This piece is the frame of a small self-balancing robot and also carries its power and motor circuits. Heights are from the wheel axle, widths from the middle plane.

- In front, two drives lie flat against it, from −6.3 to 16.7 mm high and out to 22.8 mm each side. Elastic bands pull them on. The bands run over the frame's upper and lower edges, 12.55 to 22.55 mm out.
- A computer 24.4 mm wide stands in front from 22.8 mm up. It plugs onto eight 0.64 mm square pins, 2.54 mm apart, in a row at 18.2 mm. M2 screws hold it at ±8 mm, 60.8 mm high.
- The computer's own screw heads, 3 mm across at ±8.6 mm and 67.2 mm high, must stay reachable from behind.
- Behind it sit a cell holder, 12.5 to 54.5 mm high, and a slide switch with two pegs at −9.73 mm (seen from behind), 32 and 35 mm high.
- Load: 5 N rearward at 58 mm. Indoor use; 10,000 a year.

Since the frame must carry circuits anyway, a circuit board can do both jobs. I use 1.6 mm FR4, etched, routed and drilled.

The outline is an inverted T. The arm is 46 mm wide and 23 mm high, exactly the drives' height, so their ends can be set flush with its edges. The stem is 23.6 mm wide with 0.7 mm inner corners. It therefore ends 12.5 mm from the middle, just inside the bands, which need free edges to bear on. Its top is at 65 mm, below the computer's screw heads.

The pins measure 0.91 mm over their corners, so their holes are 1.0 mm. The M2 screws get 2.4 mm, which forgives small errors once the computer is pushed home. The switch's pegs get 0.9 mm holes.

The weakest section is the pin row, where 15.6 mm of width is left. The load gives 5 × 39.9 / (15.6 × 1.6² / 6) = 30 MPa, a small part of the strength of FR4.

The part in build123d (millimetres):

```python
"""Base board."""

from build123d import *

CASE_L = 23
AXIS_FROM_END = 6.3
CASE_X = CASE_L / 2 - AXIS_FROM_END
BOARD_T = 1.6
ARM_W = 46
STEM_W, STEM_TOP, STEM_R = 23.6, 65, 3
HEADER_PINS = 8
HEADER_PITCH = 2.54
HEADER_Y = 18.2
HEADER_XS = [(k - (HEADER_PINS - 1) / 2) * HEADER_PITCH for k in range(HEADER_PINS)]
HEADER_HOLE_D = 1
SWITCH_AT = (-STEM_W / 2 + 2.4, 33.5)
SWITCH_PEGS = [(SWITCH_AT[0] - 0.33, SWITCH_AT[1] + y) for y in (-1.5, 1.5)]
STICK_Y = 22.8  # above the axle
INSERTS = [(-8, 38), (8, 38)]
MOUNT_HOLE_D = 2.4


def level(z):
    return Plane.XY.offset(z)


def discs(diameter, z, places=((0, 0),)):
    with BuildSketch(level(z)) as sketch:
        with Locations(*places):
            Circle(diameter / 2)
    return sketch.sketch


with BuildPart() as board:
    with BuildSketch() as outline:
        with Locations((0, CASE_X)):
            RectangleRounded(ARM_W, CASE_L, 0.5)
        Rectangle(STEM_W, STEM_TOP, align=(Align.CENTER, Align.MIN))
        fillet(outline.vertices().group_by(Axis.Y)[-1], STEM_R)
        fillet(outline.vertices().filter_by(lambda v: abs(v.X) < STEM_W / 2 + 0.1 and v.Y < CASE_L), 0.7)
    extrude(amount=BOARD_T)
    for diameter, places in ((HEADER_HOLE_D, [(x, HEADER_Y) for x in HEADER_XS]), (MOUNT_HOLE_D, [(x, STICK_Y + y) for x, y in INSERTS]), (0.9, SWITCH_PEGS)):
        extrude(discs(diameter, 0, places), amount=BOARD_T, mode=Mode.SUBTRACT)

result = board.part
```
